A flooding underwater vehicle has a payload bay framed by two end rings, two side rails and this bottom member. Design the bottom member.

- The rings' flat faces stand 906 mm apart. Each ring has two 6.6 mm holes, 140 mm below the hull's axis and 18 mm apart, through a 20 mm web.
- The skin's inside radius is 157 mm.
- Its upper face lies 130 mm below the axis. Foam is glued there, and trim plates of up to 14 kg stand on it, held by two M6 rods 28 and 72 mm from the front ring. A zinc anode with an M6 screw sits at 500 mm.
- When the vehicle is lifted full of water at 2 g, this member is pushed with about 9 kN, and the vertical shear in the bay reaches about 2 kN.
- The side rails are aluminium, 25 wide and 30 high, with strong, widened ends. They should take most of the bay's vertical shear.
- Sea water. 12 a year.

A plain bar, 25 high, 30 wide and 906 mm long, is enough. At a cross hole 600 mm² remain, so 9 kN gives 15 MPa. Bending adds more: a quarter of the shear, 0.5 kN, acts 425 mm from mid-length at the first trim hole, where the section modulus is 2500 mm³, and gives 85 MPa. Together that is 100 MPa, and 6061-T6 yields at 240. Its outer corners reach radius 155.7, inside the skin.

Stiffness decides the material. Shear bends all three members in an S, and each takes its share by stiffness. In aluminium this bar has 39,000 mm⁴ against 56,000 for each side rail, so it takes about a quarter, and less once the rails' wide ends count. A steel bar of this section would be three times as stiff, take about half, and pry much harder on its end screws. 6061-T6, anodised, also suits the sea water. Anodising insulates, so the anode's hole is tapped afterwards, and its screw touches bare metal.

Each end has two holes tapped M6, 20 deep, to match the ring. Three M6 holes go through the bar from below, for the two trim rods and the anode. All are drilled in a jig. The ends are milled square, to the side rails' length within 0.1 mm: a sawn bar that is 0.3 mm short would tilt the rings or use up its screws' preload. The bar needs no other machining.

The model, in FreeCAD:

```python
"""Payload keel."""

import FreeCAD as App
import Part
from FreeCAD import Vector

STBD = Vector(1, 0, 0)
AFT = Vector(0, 0, 1)
FORE = Vector(0, 0, -1)
SIDES = (1, -1)
JOINTS = (366, 1340, 2580)
LAND = 18
SEAT = 16
RING_FACE = LAND + SEAT
RAIL_IN, RAIL_OUT, RAIL_HIGH, RAIL_BOLT_R, RAIL_BOLT_GAP = 130, 155, 30, 140, 9
RAIL_TOP = RAIL_HIGH / 2
PAYLOAD_BAY = (JOINTS[0] + RING_FACE, JOINTS[1] - RING_FACE)
TRIM_AT = 450
TRIM_BOLT = 22
KEEL_ANODE = 900


def bore(points, way, d, depth):
    """Holes down from points on a face that looks along way."""
    return [Part.makeCylinder(d / 2, depth, p, way * -1) for p in points]


def rail_holes(z):
    return [Vector(RAIL_BOLT_R, j * RAIL_BOLT_GAP, z) for j in SIDES]


def rail_bores(bay):
    """The holes in a rail's ends."""
    return bore(rail_holes(bay[0]), FORE, 6, 20) + bore(rail_holes(bay[1]), AFT, 6, 20)


def rail(bay, radial=()):
    """A length of 25 x 30 bar between two rings, drawn where the starboard rail lies; radial: stations and diameters."""
    start, end = bay
    bar = Part.makeBox(RAIL_OUT - RAIL_IN, RAIL_HIGH, end - start, Vector(RAIL_IN, -RAIL_TOP, start))
    holes = rail_bores(bay)
    for z, d in radial:
        holes += bore([Vector(RAIL_OUT, 0, z)], STBD, d, RAIL_OUT - RAIL_IN)
    return bar.cut(holes)


TRIM_RODS = [TRIM_AT + i * TRIM_BOLT for i in SIDES]


def make_payload_keel():
    """Of aluminium, which bends easily enough to leave most of the bay's shear to the side rails with their widened ends.

    Drawn on the starboard side: +X points down once it is in place. Z runs aft from the tip of the nose, and the front ring's face is at 400.
    """
    return rail(PAYLOAD_BAY, radial=[(z, 6) for z in (*TRIM_RODS, KEEL_ANODE)])


result = make_payload_keel()
Part.show(result)
```
